- Flexible toothed cup of a 50 to 1 strain wave gear. Stations in mm from the face that lies on the output hub, motor side negative.
- Hub: spigot 1.995 across; three M1.6 screws on a 4.6 circle, three 1 mm pins midway between. A plate, flat out to 7.0 across, clamps the cup from inside.
- Fixed ring: 102 teeth, module 0.127, tips 12.92, roots 13.3, bearing from -9.5 to -7.7. The cup must slide through it while round.
- Flexible bearing: 12.2 across, from -9.7 to -7.5. It spreads the cup 0.127 a side at -8.6, and enters blind with a nose 12.05 across.
- Motor adapter's face: -10.1; no contact.
- Torque 0.4 N m continuous, 0.9 peak. The input turns at up to 10,000 rpm, with two bends a turn, for 7,000 hours.
- Greased; 1,500 a year.

The cup bends thousands of millions of times, so bending stress decides the wall. It is 0.1 mm in the barrel and 0.13 mm under the tooth roots. The oval tightens the radius from 6.165 to 5.86 mm, which gives about 115 MPa in a plain wall. Fully round roots of 0.1 mm radius limit what the teeth add; the fatigue margin still has to be tested.

There are 100 teeth, two fewer than the ring, 12.9 mm over their tips. They are 3.2 mm long and cover the ring's whole bearing length.

The closed end must let the mouth go oval. Its diaphragm thins from 0.12 mm at the boss to 0.08 mm. The boss, 7 mm across and 0.8 mm thick, stays rigid for the pins, which carry 130 N each at peak.

A cone in the mouth, 12.3 mm across, catches the bearing's nose. At 9.9 mm long the cup stops 0.2 mm short of the adapter.

It is turned from tempered 42CrMo4. The teeth are broached on a thick blank, which is then bored and ground thin.

CAD program (build123d, mm):

```python
"""Flexspline. The thin cup, round as it is made; the wave generator springs its mouth oval and into mesh. Origin: the boss's outer face."""

from math import radians, tan
from build123d import *

FLANGE_T = 3
FINE_EDGE = 0.1
PILOT_L = 1.5
REAR_Z = -FLANGE_T - PILOT_L
DRILL_POINT = 140
RATIO = 50
CUP_TEETH = 2 * RATIO
CUP_ROOT_D, CUP_TIP_D = 12.46, 12.9
CUP_ROOT_R, CUP_LEAN = 0.1, 12  # a space's root, and the straight flank that leaves it
CUP_TIP_R, CUP_TIP_H = 0.1, 0.03  # the flank rounds off over this height
HUB_Z = 5.6
CUP_PILOT_D = 2
CUP_BORE = 12.2
CUP_WALL, DIAPHRAGM_T = 0.1, 0.08
DIAPHRAGM_ROOT_T, DIAPHRAGM_TAPER_D = 0.12, 9.5  # inside this circle it thickens toward the boss
MOUTH_Z = REAR_Z + 0.2  # the turning cup stays clear of the motor adapter's face, at REAR_Z; names in _Z count from the housing flange's front face
CUP_L = HUB_Z - MOUTH_Z
CUP_TEETH_L, CUP_TEETH_RUN = 3.2, 0.6
CUP_CORNER_R = 0.3
CUP_LEAD, CUP_LEAD_L = 0.05, 0.2  # the cone in the mouth that takes the wave generator in; it ends behind the bearing
BOSS_D, BOSS_T = 7, 0.8
BOSS_BLEND = 0.3
CUP_CIRCLE, CUP_SCREWS = 4.6, 3
CUP_SCREW_HOLE = 1.7
CUP_SCREW_START, PIN_START = 0, 60
PIN_D = 1


def half_section(*corners):
    """The half section of a turned piece through (diameter, z) corners."""
    with BuildSketch(Plane.XZ) as section:
        with BuildLine():
            Polyline(*[(d / 2, z) for d, z in corners], close=True)
        make_face()
    return section.sketch


def rims(piece, *places):
    """The round edges about Z at these (diameter, z)."""
    return [e for e in piece.edges().filter_by(GeomType.CIRCLE) for d, z in places
            if abs(e.radius - d / 2) < 1e-4 and (e.arc_center - Vector(0, 0, z)).length < 1e-4]


def blind_hole(d, depth, drill_d=None, drill_depth=None, sink=FINE_EDGE):
    """The solid of a chamfered hole that ends in the drill's point; a thread stands at its major diameter."""
    drill_d, drill_depth = drill_d or d, drill_depth or depth
    point = drill_d / 2 / tan(radians(DRILL_POINT / 2))
    core = [(drill_d, -depth), (drill_d, -drill_depth)] if drill_d < d else []
    with BuildPart() as hole:
        revolve(half_section((0, 0), (d + 2 * sink, 0), (d, -sink), (d, -depth), *core, (0, -drill_depth - point)), Axis.Z)
    return hole.part


def cup_tooth_spaces():
    """The spaces between the cup's teeth; a tooth lies on X."""
    with BuildSketch() as space:
        with BuildLine():
            root = CenterArc((CUP_ROOT_D / 2 + CUP_ROOT_R, 0), CUP_ROOT_R, 270 - CUP_LEAN, 2 * CUP_LEAN - 180)
            flank = PolarLine(root @ 1, CUP_TIP_D / 2 - CUP_TIP_H - (root @ 1).X, CUP_LEAN, length_mode=LengthMode.HORIZONTAL)
            tip = JernArc(flank @ 1, flank % 1, CUP_TIP_R, 30)
            mirror([flank, tip], about=Plane.XZ)
            Line(tip @ 1, ((tip @ 1).X, -(tip @ 1).Y))
        make_face()
    with BuildSketch() as spaces:
        with PolarLocations(0, CUP_TEETH, 180 / CUP_TEETH):
            add(space.sketch)
    return spaces.sketch


barrel, outer, inner = CUP_BORE + 2 * CUP_WALL, DIAPHRAGM_T - BOSS_T, -BOSS_T
root, teeth_end = DIAPHRAGM_ROOT_T - BOSS_T, CUP_TEETH_L - CUP_L
with BuildPart() as cup:
    revolve(half_section(
        (CUP_PILOT_D, 0), (BOSS_D, 0), (BOSS_D, root), (DIAPHRAGM_TAPER_D, outer), (barrel, outer),
        (barrel, teeth_end + CUP_TEETH_RUN), (CUP_TIP_D, teeth_end), (CUP_TIP_D, -CUP_L),
        (CUP_BORE + 2 * CUP_LEAD, -CUP_L), (CUP_BORE, CUP_LEAD_L - CUP_L), (CUP_BORE, inner), (CUP_PILOT_D, inner)), Axis.Z)
    fillet(rims(cup, (barrel, outer)), CUP_CORNER_R + CUP_WALL)
    fillet(rims(cup, (CUP_BORE, inner)), CUP_CORNER_R)
    fillet(rims(cup, (BOSS_D, root)), BOSS_BLEND)
    chamfer(rims(cup, (CUP_PILOT_D, 0), (CUP_TIP_D, -CUP_L)), FINE_EDGE)
    with BuildSketch(Plane.XY.offset(-CUP_L)):
        add(cup_tooth_spaces())
    extrude(amount=CUP_TEETH_L + CUP_TEETH_RUN, mode=Mode.SUBTRACT)
    with PolarLocations(CUP_CIRCLE / 2, CUP_SCREWS, CUP_SCREW_START):
        Hole(CUP_SCREW_HOLE / 2, BOSS_T)
    with Locations((0, 0, inner)), PolarLocations(CUP_CIRCLE / 2, CUP_SCREWS, PIN_START):
        add(blind_hole(PIN_D, BOSS_T), (180, 0, 0), mode=Mode.SUBTRACT)

result = cup.part
```
